- 18,900 a year: each microplate in a store rests on a pair of these, one on either side wall.
- Datum: the face of the wall's dimples, midway between two of them.
- The wall is 1 mm thick. Its dimples are 46 mm apart, with flats 7 across and 3 mm holes; behind each flat is a hollow 1 deep. The wall runs from 55 in front of the datum to 55 behind.
- The opposite dimples are 86.4 away.
- Ware is 127.76 x 85.48 mm, up to 60 high and weighs 3.5 N. It slides in from the front by hand.
- A shovel 56 wide passes midway between the pair, lifts the ware 2 mm and draws it out forwards.
- Levels are 69 apart.
- The walls are sterilised with their ledges in place, in dry heat at 180 °C.

At 18,900 a year a stamping tool pays, so the ledge is a flat blank of 1.5 mm stainless 304, made at one stroke. It is 104 mm long and stays 3 mm inside both ends of the wall.

The 8 mm width holds the ware by at least 7 mm, even when it lies against the opposite guide. It leaves 86.4 - 16 = 70.4 mm between the pair for the 56 mm shovel. The thin section leaves 67.5 mm of height, and a 60 mm box lifted 2 mm passes with 5.5 mm to spare. The top is flat, without a front lip, so ware slides freely; a stacker must therefore be carried upright.

Two tabs stop the ledge from turning. At 2.4 x 1.5 mm their diagonal is 2.83 mm, which enters the 3 mm holes. They are staked to heads 4.2 mm across and 0.5 mm thick, which lie inside the hollows. With half the ware's weight at the inner edge, the tabs see 1.75 x 8 / (2 x 2.4 x 1.5² / 6) = 7.8 MPa.

The model, in build123d:

```python
"""Ledge."""

from math import pi
from build123d import *

WALL_T = 1
LEDGE_L = 104
LEDGE_W = 8
LEDGE_T = 1.5
LEDGE_R = 1.5
TAB_PITCH = 46
TAB_W = 2.4
STAKE_D = 4.2
STAKE_H = 0.5
UP = (Align.CENTER, Align.CENTER, Align.MIN)
Y = Vector(0, 1, 0)


def facing(point, way):
    return Location(Plane(point, z_dir=way))


staked = True

tail = 0 if staked else pi * STAKE_D ** 2 / 4 * STAKE_H / (TAB_W * LEDGE_T)
with BuildPart() as ledge:
    with BuildSketch(Plane.XY.offset(-LEDGE_T / 2)):
        RectangleRounded(LEDGE_L, LEDGE_W, LEDGE_R, align=(Align.CENTER, Align.MAX))
        with GridLocations(TAB_PITCH, 1, 2, 1):
            Rectangle(TAB_W, WALL_T + tail, align=(Align.CENTER, Align.MIN))
    extrude(amount=LEDGE_T)
    if staked:
        with Locations(*[facing((k * TAB_PITCH / 2, WALL_T, 0), Y) for k in (-1, 1)]):
            Cylinder(STAKE_D / 2, STAKE_H, align=UP)

result = ledge.part
```
